The nose of an electric cylinder holds the rod's bush and seals, and centres the cylinder in the customer's machine. Take the front flange's front face as zero, forward positive.

Neighbours:
- Flange: 110 mm bore, 27 deep, with an O-ring at its mouth. Six M6 threads on a 124 circle, first at 30°. Grease arrives from the left, seen from the front, at -11.
- Machine: 140 mm bore, 20 deep.
- Rod: 90 f7, sliding at up to 111 mm/s.
- Bush: 100 outside, 48 long, pressed in; an outer waist spreads grease from -13 to 7.
- U-cup 90 x 100 x 6 and wiper 90 x 98 x 5.

At the touch of the bumpers the piston stands at -35 and the rod end's collar, 84 mm across, at 46; a hard stop squeezes the bumpers by 5 mm, which brings them to -30 and 41. A hanging tool puts about 1.9 kN sideways on the bush. Coolant and hosing reach the front. We build 120 a year.

Bush, seals, flange and machine must share one axis, so this is a turned C45 piece, nickel-plated against coolant and hosing.

Its rear spigot, 109.92 mm and 27 long, fills the flange's bore. The bush seat, 100 mm, runs from -27 to 21, so the bush stands partly inside the flange and the nose stays short. The pilot for the machine is 139.97 mm and 20 long. The M6 heads sink 7 mm into it and stay below its face.

Ahead of the bush come the seals. The U-cup has a groove 100 mm in diameter and 7 wide from 24 to 31, which gives the 6 mm seal 1 mm of freedom. The wiper sits at 35 to 40, behind a 94 mm mouth. The nose ends at 43, which leaves 3 mm to the rod end's collar at the touch of the bumper. A hard stop takes the collar 2 mm into the mouth, where its 84 mm clear the 94 mm by 5 mm all round. The wiper's lip then slips off the rod's end for a moment, and the bevel there leads it back on.

Grease enters a groove round the spigot, 4 wide and 1 deep at -11, and reaches the bush's waist through a 3 mm hole. The groove saves lining up the two pieces' holes exactly.

The part in CadQuery (millimetres):

```python
"""Seal retainer."""

import cadquery as cq

PLAY = 0.08  # of the spigot in the flange's bore
SLIP = 0.03  # of the pilot in the machine's bore
EDGE, LEAD_IN = 0.5, 1
CLEAR = {4: 4.5, 5: 5.5, 6: 6.6, 8: 9, 10: 11, 12: 13.5}
COUNTERBORE = {6: 11, 8: 14, 10: 17.5}
ROD_D = 90
FLANGE_BORE = 110
PILOT_D, PILOT_L, NOSE_L, NOSE_SPIGOT = 140, 20, 43, 27  # the pilot centres the cylinder in the machine
NOSE_CIRCLE = 124
NOSE_COUNT = 6
NOSE_SINK = 7
BUSH_D = 100
BUSH_L = 48
BUSH_GROOVE_W = 4
BUSH_GROOVE_ZS = (14, 30)
NOSE_BORE = 91
NOSE_MOUTH = 94
ROD_SEAL_D = 100
ROD_SEAL_GROOVE = 7
ROD_SEAL_Z = 24
WIPER_D = 98
WIPER_H = 5
WIPER_Z = 35
NOSE_GREASE_Z = BUSH_GROOVE_ZS[0] + BUSH_GROOVE_W / 2 - NOSE_SPIGOT  # grease reaches the bush through flange and retainer
FEED_HOLE = 3
FEED_GROOVE_W = 4
FEED_GROOVE_DEPTH = 1


def turned(*corners):
    """A turned piece from its half section. A corner is (diameter, z) or (diameter, z, chamfer)."""
    places = [cq.Vector(d / 2, z) for d, z, *_ in corners]
    points = []
    for k, (_, _, *size) in enumerate(corners):
        corner = places[k]
        if size:
            for neighbour in (places[k - 1], places[(k + 1) % len(places)]):
                points.append(corner + (neighbour - corner).normalized() * size[0])
        else:
            points.append(corner)
    return cq.Workplane("XZ").polyline(points).close().revolve(360, (0, 0, 0), (0, 1, 0))


def ring(bore, d, start, end):
    """A plain ring, or the cutter of a groove."""
    return turned((bore, start), (d, start), (d, end), (bore, end))


spigot, seat = FLANGE_BORE - PLAY, BUSH_L - NOSE_SPIGOT
retainer = (
    turned((BUSH_D, -NOSE_SPIGOT, EDGE), (spigot, -NOSE_SPIGOT, LEAD_IN), (spigot, 0), (PILOT_D - SLIP, 0, EDGE), (PILOT_D - SLIP, PILOT_L, LEAD_IN),
           (FLANGE_BORE, PILOT_L), (FLANGE_BORE, NOSE_L, LEAD_IN), (NOSE_MOUTH, NOSE_L), (NOSE_MOUTH, WIPER_Z), (NOSE_BORE, WIPER_Z), (NOSE_BORE, seat), (BUSH_D, seat))
    .cut(ring(ROD_D, ROD_SEAL_D, ROD_SEAL_Z, ROD_SEAL_Z + ROD_SEAL_GROOVE))
    .cut(ring(ROD_D, WIPER_D, WIPER_Z, WIPER_Z + WIPER_H))
    .cut(ring(FLANGE_BORE - 2 * FEED_GROOVE_DEPTH, FLANGE_BORE, NOSE_GREASE_Z - FEED_GROOVE_W / 2, NOSE_GREASE_Z + FEED_GROOVE_W / 2))
)

feed = cq.Workplane("YZ", origin=(-FLANGE_BORE / 2, 0, NOSE_GREASE_Z)).circle(FEED_HOLE / 2).extrude(FLANGE_BORE / 4)
retainer = retainer.cut(feed)

retainer = (
    retainer.copyWorkplane(cq.Workplane("XY", origin=(0, 0, PILOT_L)))
    .polarArray(NOSE_CIRCLE / 2, 180 / NOSE_COUNT, 360, NOSE_COUNT)
    .cboreHole(CLEAR[6], COUNTERBORE[6], NOSE_SINK, PILOT_L)
)

result = retainer
```
